The housing of a small electric gripper is needed, 62.5 mm long between a robot adapter at z = 0 and a motor plate of 55 × 29 mm at the far end. The adapter reaches in with two lugs inside an outline of 48.5 × 18 × 8 mm with corners of 3.5 mm radius, tapped M3 from the narrow sides at z = 4.5 mm. The plate is held by two M3 screws at (-23.3, 10.3) and (23.3, -10.3) mm. Inside hang a gear motor, 20 mm in diameter and 52 mm long, on the axis, and a circuit board of 23.6 × 62 × 1.6 mm with its near face at x = 12.5 mm. A cable grommet needs a 7 mm hole on the +x side at z = 38.5 mm, and a 3 mm lamp sits opposite at z = 38 mm. Knocks of 100 N at the fingertips bend it with 10 N m. Output is 1,500 a year.

Motor and board run most of the length, so the housing is one constant section: a 6063 extrusion, sawn, milled at the ends and anodised. A year's need is only about 100 m of profile, but milling a deep box with narrow slots from solid would cost far more than the die.

The outside is 55 × 29 mm, flush with the plate, round a room of 48 × 24 mm. That leaves walls of 3.5 and 2.5 mm. Under 10 N m the section sees about 2.3 MPa, so the countersinks and threads set the walls.

Bosses in the corners take the plate's M3 threads, 8 mm deep. Two pairs of small ribs form a 1.8 mm slot for the board, which needs no screws of its own. At the adapter's end a pocket of 48.6 × 18.1 mm, 8.5 mm deep, fits the lugs with 0.1 mm of play, and a countersunk hole on each side takes their screws.

Besides the grommet and lamp holes there are two M2.5 threads beside the lamp and six in one broad face.

CAD program (build123d, mm):

```python
"""Gripper body."""

import math
from collections import namedtuple
from build123d import *

def polar(radius, *angles):
    return [(radius * math.cos(math.radians(a)), radius * math.sin(math.radians(a))) for a in angles]


PITCH = {1.6: 0.35, 2: 0.4, 2.5: 0.45, 3: 0.5, 4: 0.7, 6: 1, 8: 0.5, 12: 1}  # of metric threads; those of M8 and M12 are fine
CLEAR = {1.6: 1.8, 2: 2.4, 2.5: 2.9, 3: 3.4, 4: 4.5, 6: 6.6}
LEAD_IN = 0.5
CENTRE = [(0, 0)]
SEAM_ASIDE = Rot(0, 0, 17)  # keeps the seam of a round feature off the plane of symmetry
BOARD_THICK = 1.6
TONGUE = (48.5, 18, 8)
TONGUE_CORNER = 3.5
TONGUE_PLAY = 0.1
GRIP_WIDTH = 55
GRIP_DEPTH = 29
GRIP_EDGE = 1
GRIP_LENGTH = 62.5
GRIP_ROOM, GRIP_SCREWS, SIDE_SCREW_Z = (48, 24), [(-23.3, 10.3), (23.3, -10.3)], 4.5
GROMMET_Z, LAMP_Z, LAMP_HOLES, FACE_HOLES = 38.5, 38, [(0, -10), (0, 10)], [(z, x) for z in (27, 35, 43) for x in (-10, 10)]
CARD_X = 12.5


def radial(angle, z):
    """A frame on the Z axis at height z, whose own z points outward."""
    return Plane((0, 0, z), (0, 0, 1), (*polar(1, angle)[0], 0))


Cut = namedtuple("Cut", "kind d spots start end frame", defaults=[Plane.XY])
DRILL_POINT = 0.5 / math.tan(math.radians(70))


def cut_profile(c):
    """The cut's (diameter, depth) from its mouth down."""
    deep = abs(c.end - c.start)
    if c.kind == "tap":
        core, drilled = c.d - PITCH[c.d], deep + 2 * PITCH[c.d]
        return [(c.d, 0), (c.d, deep), (core, deep), (core, drilled), (0, drilled + core * DRILL_POINT)]
    if c.kind == "ream":
        return [(c.d, 0), (c.d, deep), (c.d - 0.2, deep), (c.d - 0.2, deep + 0.6), (0, deep + 0.6 + (c.d - 0.2) * DRILL_POINT)]
    if c.kind == "fit":
        return [(c.d + 2 * LEAD_IN, 0), (c.d, LEAD_IN), (c.d, deep), (0, deep)]
    if c.kind == "chamfer":
        return [(c.d + 2 * deep, 0), (c.d - 2 * deep, 2 * deep), (0, 2 * deep)]
    if c.kind == "sink":
        return [(c.d, 0), (0, c.d / 2)]
    return [(c.d, 0), (c.d, deep), (0, deep + c.d * DRILL_POINT * (c.kind == "drill"))]


def machine(cuts):
    for c in cuts:
        way = math.copysign(1, c.end - c.start)
        if c.kind == "slot":
            with BuildSketch(c.frame.offset(c.start)) as outline:
                SlotCenterPoint((Vector(c.spots[0]) + Vector(c.spots[1])) / 2, c.spots[1], c.d)
            extrude(outline.sketch, c.end - c.start, mode=Mode.SUBTRACT)
            continue
        section = Face(Wire.make_polygon([(d / 2, 0, c.start + way * z) for d, z in [(0, 0), *cut_profile(c)]]))
        tool = Solid.revolve(section, 360, Axis.Z)
        add([c.frame.location * Pos(*spot) * SEAM_ASIDE * tool for spot in c.spots], mode=Mode.SUBTRACT)


SIDES = [radial(angle, SIDE_SCREW_Z) for angle in (0, 180)]


def tongue_outline(play=0):
    with BuildSketch() as outline:
        RectangleRounded(TONGUE[0] + play, TONGUE[1] + play, TONGUE_CORNER + play / 2)
    return outline.sketch


def gripper_outline():
    with BuildSketch() as outline:
        Rectangle(GRIP_WIDTH, GRIP_DEPTH)
        chamfer(outline.vertices(), GRIP_EDGE)
    return outline.sketch


def gripper_section():
    """The extruded section, with a boss in each corner and a slot for the board."""
    with BuildSketch() as section:
        add(gripper_outline())
        with BuildSketch(mode=Mode.SUBTRACT) as room:
            Rectangle(*GRIP_ROOM)
            with GridLocations(*GRIP_ROOM, 2, 2):
                RectangleRounded(8, 10, 3, mode=Mode.SUBTRACT)
            with Locations((CARD_X + BOARD_THICK / 2, 0)), GridLocations(BOARD_THICK + 1.8, GRIP_ROOM[1], 2, 2):
                RectangleRounded(1.6, 2.6, 0.5, mode=Mode.SUBTRACT)
    return section.sketch


BODY_CUTS = [Cut("tap", 3, GRIP_SCREWS, GRIP_LENGTH, GRIP_LENGTH - 8),
             *[c for side in SIDES for c in (Cut("drill", CLEAR[3], CENTRE, GRIP_WIDTH / 2, 23.5, side), Cut("sink", 6.8, CENTRE, GRIP_WIDTH / 2, 0, side))],
             Cut("drill", 7, CENTRE, GRIP_WIDTH / 2, 23.5, radial(0, GROMMET_Z)), Cut("drill", 3.1, CENTRE, GRIP_WIDTH / 2, 23.5, radial(180, LAMP_Z)),
             Cut("tap", 2.5, LAMP_HOLES, GRIP_WIDTH / 2, 23.5, radial(180, LAMP_Z)), Cut("tap", 2.5, FACE_HOLES, GRIP_DEPTH / 2, 11, radial(90, 0))]

with BuildPart() as body:
    extrude(gripper_section(), GRIP_LENGTH)
    extrude(tongue_outline(TONGUE_PLAY), TONGUE[2] + 0.5, mode=Mode.SUBTRACT)
    machine(BODY_CUTS)

result = body.part
```
